The front end of our feed beam is open and needs a cover against fat and fingers. It has to go on last, because a milling cutter runs out through this end after the beam is welded.

Take the point midway between the two beam tubes as zero. The tubes are 30 mm square, centred 53 mm above and below. The linear rails and their blocks fill the space to 44.5 mm left of zero, and the beam's side plate ends 19 mm right of it. The blocks reach 75 mm above and below zero.

Two M4 threads, 6 mm long and flush with the tube ends, wait 4 mm left of zero, 30 mm above and below. The column's skin passes 55 mm to the left, and a pan rim limits the height to 70 mm above zero at the side plate; it slopes up to the left and leaves 80 mm beside the tubes, where the blocks run.

It carries no load beyond a knock. Users wipe it daily. Quantity: 200 a year.

This is a flat, removable plate, laser-cut from 6 mm stainless 304, tumbled and polished because it is touched and wiped.

It is 136 mm high, level with the outer faces of both tubes, and so stays 2 mm under the pan rim's limit. In width it runs from 44.5 mm left to 19 mm right of zero. That covers the rails and blocks over their full width, ends level with the side plate and leaves about 11 mm to the passing column. It doesn't cover the blocks' full height: 7 mm of them shows past the plate's top and bottom edges, open to fat and fingers, so the plate as drawn misses that need. From 15 mm left of zero to its left edge it must reach 76 mm above and below zero, which still stays 4 mm under the pan rim there. The corners have a 2 mm radius.

Two 4.5 mm holes match the M4 threads. An M4 × 12 screw through 6 mm of plate has 6 mm left, the full length of the thread. At this thickness the plate stays flat against the tube ends with only two screws, so no folded rim is needed.

CAD program (build123d, mm):

```python
"""Beam front. Screwed on, so that the cutter runs freely out of the rail seats."""

from build123d import *

CUT = Mode.SUBTRACT
FACING = {"+z": Rot(0, 0, 0), "-z": Rot(180, 0, 0), "+x": Rot(0, 90, 0), "-x": Rot(0, -90, 0), "+y": Rot(-90, 0, 0), "-y": Rot(90, 0, 0)}


def grid(facing, xs, ys, zs):
    """Seats at every combination of the coordinates; each looks out of the work along its own z."""
    xs, ys, zs = (v if isinstance(v, (list, tuple)) else [v] for v in (xs, ys, zs))
    return [Pos(x, y, z) * FACING[facing] for x in xs for y in ys for z in zs]


def row(middle, pitch, count=2):
    return [middle + pitch * (k - (count - 1) / 2) for k in range(count)]


def nest(places, seats):
    return [place * s for place in places for s in seats]


HEAVY = 4
SLAB = 6
CLEAR = {3: 3.4, 4: 4.5, 5: 5.5, 6: 6.6, 8: 9, 12: 13}
RAIL20 = dict(width=20, height=17.5, seat=9, screw=5, thread=6, top=30, block=(44, 77), bolts=(32, 36), length=400)  # HGR20
RAIL_SEAT = 0.5
BASE = Pos(0, 0, 0)
TUBE = 30
BEAM_X = -237
BEAM_FRONT = -324
BEAM_LEFT, BEAM_RIGHT = row(BEAM_X, TUBE)
SCREW_Z = 92
BEAM_Z = row(SCREW_Z, 106)
BEAM_BOTTOM, BEAM_TOP = BEAM_Z[0] - TUBE / 2, BEAM_Z[1] + TUBE / 2
WEB_X = BEAM_RIGHT + HEAVY
BEAM_FRONT_SCREWS = grid("-y", BEAM_X - 4, BEAM_FRONT - SLAB, row(SCREW_Z, 60))
FEED_RAIL_X = BEAM_LEFT + RAIL_SEAT
SADDLE_X = FEED_RAIL_X - RAIL20["top"]


def outline(corners):
    """A sketch through corners (x, y) or (x, y, radius)."""
    with BuildSketch(mode=Mode.PRIVATE) as sketch:
        Polygon(*[c[:2] for c in corners], align=None)
        for x, y, radius in (c for c in corners if len(c) > 2 and c[2]):
            fillet(sketch.vertices().sort_by_distance((x, y, 0))[0], radius)
    return sketch.sketch


def rect(x0, x1, y0, y1, radius=0):
    return [(x0, y0, radius), (x1, y0, radius), (x1, y1, radius), (x0, y1, radius)]


def pad(shape, along, start, end, mode=Mode.ADD):
    """Extrudes a sketch along "x" (drawn in y, z), "y" (in x, z), "z", or the z of a seat."""
    sketch = outline(shape) if isinstance(shape, list) else shape
    if isinstance(along, str):
        plane, sign = {"x": (Plane.YZ, 1), "y": (Plane.XZ, -1), "z": (Plane.XY, 1)}[along]
    else:
        plane, sign = Plane(along), 1
    extrude(sketch.moved(plane.offset(sign * start).location), amount=end - start, dir=plane.z_dir * sign, mode=mode)


def rod(d, start, end, seats=(BASE,), mode=Mode.ADD):
    with Locations(*[s * Pos(0, 0, (start + end) / 2) for s in seats]):
        Cylinder(d / 2, end - start, mode=mode)


def bore(d, start, end, seats=(BASE,)):
    rod(d, start, end, seats, CUT)


def drill(seats, d, depth):
    bore(d, -depth, 0, seats)


def seen_from(datum, seats):
    return nest([datum.inverse()], seats)


def make_beam_end():
    with BuildPart() as piece:
        pad(rect(SADDLE_X - BEAM_X, WEB_X - BEAM_X, *row(0, BEAM_TOP - BEAM_BOTTOM), 2), "y", 0, SLAB)
    return piece.part


with BuildPart() as piece:
    add(make_beam_end())
    drill(seen_from(Pos(BEAM_X, BEAM_FRONT - SLAB, SCREW_Z), BEAM_FRONT_SCREWS), CLEAR[4], SLAB)

result = piece.part
```
